Front frame of a fold-down 19-inch screen, 2,000 a year. Datum: centre line x, hinge line y, back of the lid z (mm).

- Back shell fits inside: outer faces x ±199.5, lower edge y -7.6.
- Display opening 380 x 305, centred at y 211; front z 20, behind 1.5 mm foam to be squeezed by a third.
- Shoulder screws, 5 mm, heads 0.8 mm high. With a 2 mm step standing in pads sunk 0.5 mm into the shell's sides: y 97, 180, 260, 340 at z 15. With a 1.5 mm step standing on the sides: y 41 at z 5.8 and 15.2; y 88 at z 5.8.
- Lower edge: M3 at x ±112, z 11.
- Control strip: 210 x 29, y 1 to 30.
- Handle behind the top: M3 at (±193, 391), (0, 382); outline to y 407, crown 426. Grip 238 wide from y 403.
- Hinges need the corners beyond x ±126, below y 25.
- Cables up to 3.5 mm thick enter the lid along the hinge line, past x ±124.
- Drawer walls: x ±202.8. On them, with the lid shut, 8 mm screw heads stand 0.9 mm inward at y 110 and 296, z 19.2. Keyboard deck, shut: z 24.

It gets knocked.

There are 3.3 mm between shell and drawer wall on each side. A 1 mm DC01 sheet, nested 0.4 mm clear of the shell to allow for bends and paint, leaves 1.9 mm to the wall, but only 1.0 mm to the screw heads on it. The shoulder screws' own heads also pass the wall by 1.0 mm. Plastic would need thicker sides.

The front face lies from z 21 to 22, which squeezes the foam from 1.5 to 1 mm and stays 2 mm off the deck. The window is 378.5 x 303.5 mm and laps 0.75 mm over the display's opening all round. That leaves a frame only 11.7 mm wide at the sides, so 20 mm walls are folded back to stiffen it.

The side holes are 5.4 mm over the 5 mm steps. Every step stands 1.5 mm out from the shell's side, 0.1 mm more than gap plus sheet, so the screws clamp the shell and the bezel floats.

Lower corners are cut away for the hinges, and the top is cut out 240 mm wide round the grip. The bezel is laser-cut, bent and powder-coated.

The part in CadQuery (millimetres):

```python
"""Bezel."""

import cadquery as cq

SHEET = 1
M3_CLEAR = 3.4
LID_T = 22
SHELL_X = 199.5
CHIN_X = 124
CHIN_Y = -9
NOTCH_Y = 33
NEST = 0.4
LID_X, FACE = SHELL_X + NEST + SHEET, LID_T - SHEET
LCD_Y = 211
WINDOW = (378.5, 303.5)
LCD_SCREWS = [(y, 15) for y in (97, 180, 260, 340)]
ARM_SCREWS = [(41, 5.8), (41, 15.2), (88, 5.8)]
STEP_D = 5
CHIN_SCREWS = [(s * 112, 11) for s in (-1, 1)]
STRIP_X = 105
STRIP_Y = (1, 30)
HANDLE_Y = (375, 407)
HANDLE_CROWN = (419, 426)
GRIP_X = 119
GRIP_Y = 403
HANDLE_SCREWS = [(-193, 391), (0, 382), (193, 391)]
SLIT_X = 187


def slab(xs, ys, zs):
    size = [b - a for a, b in (xs, ys, zs)]
    return cq.Workplane("XY").box(*size, centered=False).translate((xs[0], ys[0], zs[0]))


def about(middle, size):
    return middle - size / 2, middle + size / 2


def channel(x, ys):
    """The face with a side wall folded down at -x and x."""
    outer = slab((-x, x), ys, (2, LID_T)).edges("|Y and >Z").fillet(2 * SHEET)
    inner = slab((SHEET - x, x - SHEET), ys, (2, FACE)).edges("|Y and >Z").fillet(SHEET)
    return outer.cut(inner)


def chin(x):
    """The face with the lower wall folded down at CHIN_Y."""
    outer = slab((-x, x), (CHIN_Y, LCD_Y), (2, LID_T)).edges("<Y and >Z").fillet(2 * SHEET)
    inner = slab((-x, x), (CHIN_Y + SHEET, LCD_Y), (2, FACE)).edges("<Y and >Z").fillet(SHEET)
    return outer.cut(inner)


def brow():
    """The lid's free edge."""
    x, (low, high), (end, crown) = LID_X, HANDLE_Y, HANDLE_CROWN
    side = [(x, low), (x, high), (GRIP_X + 18, high), (GRIP_X + 6, end)]
    body = (
        cq.Workplane("XY", origin=(0, 0, FACE))
        .polyline(side[::-1] + [(-u, v) for u, v in side])
        .threePointArc((0, crown), side[3])
        .close()
        .extrude(SHEET)
    )
    for (u, v), r in zip(side[1:], (6, 16, 12)):
        body = (
            body.edges("|Z")
            .filter(lambda e: abs(abs(e.Center().x) - u) < 0.01 and abs(e.Center().y - v) < 0.01)
            .fillet(r)
        )
    return body


x, slit = LID_X, HANDLE_Y[0] - 0.3
sheet = (FACE, LID_T)

# the handle, with its grip opening and the slits at its ends
handle = (
    brow()
    .union(slab(about(0, 2 * SLIT_X), about(slit, 2), sheet))
    .cut(slab(about(0, 2 * GRIP_X + 2), (GRIP_Y - 1, GRIP_Y + 39), sheet))
    .cut(
        cq.Workplane("XY", origin=(0, 0, FACE))
        .pushPoints([(-x, HANDLE_Y[0]), (x, HANDLE_Y[0])])
        .rect(2 * (x - SLIT_X), 2.4)
        .extrude(SHEET)
    )
)

side_holes = (
    cq.Workplane("YZ")
    .pushPoints(LCD_SCREWS + ARM_SCREWS)
    .circle((STEP_D + 0.4) / 2)
    .extrude(x + 4, both=True)
)
handle_holes = (
    cq.Workplane("XY", origin=(0, 0, LID_T))
    .pushPoints(HANDLE_SCREWS)
    .circle(M3_CLEAR / 2)
    .extrude(4, both=True)
)
chin_holes = (
    cq.Workplane("XZ", origin=(0, CHIN_Y, 0))
    .pushPoints(CHIN_SCREWS)
    .circle(M3_CLEAR / 2)
    .extrude(4, both=True)
)

result = (
    channel(x, (NOTCH_Y, slit))
    .union(channel(CHIN_X, (10, NOTCH_Y - 3)))
    .union(chin(CHIN_X - 3))
    .cut(side_holes)
    .union(handle)
    .cut(slab(about(0, WINDOW[0]), about(LCD_Y, WINDOW[1]), sheet))
    .cut(slab(about(0, 2 * STRIP_X), STRIP_Y, sheet))
    .cut(handle_holes)
    .cut(chin_holes)
)
```
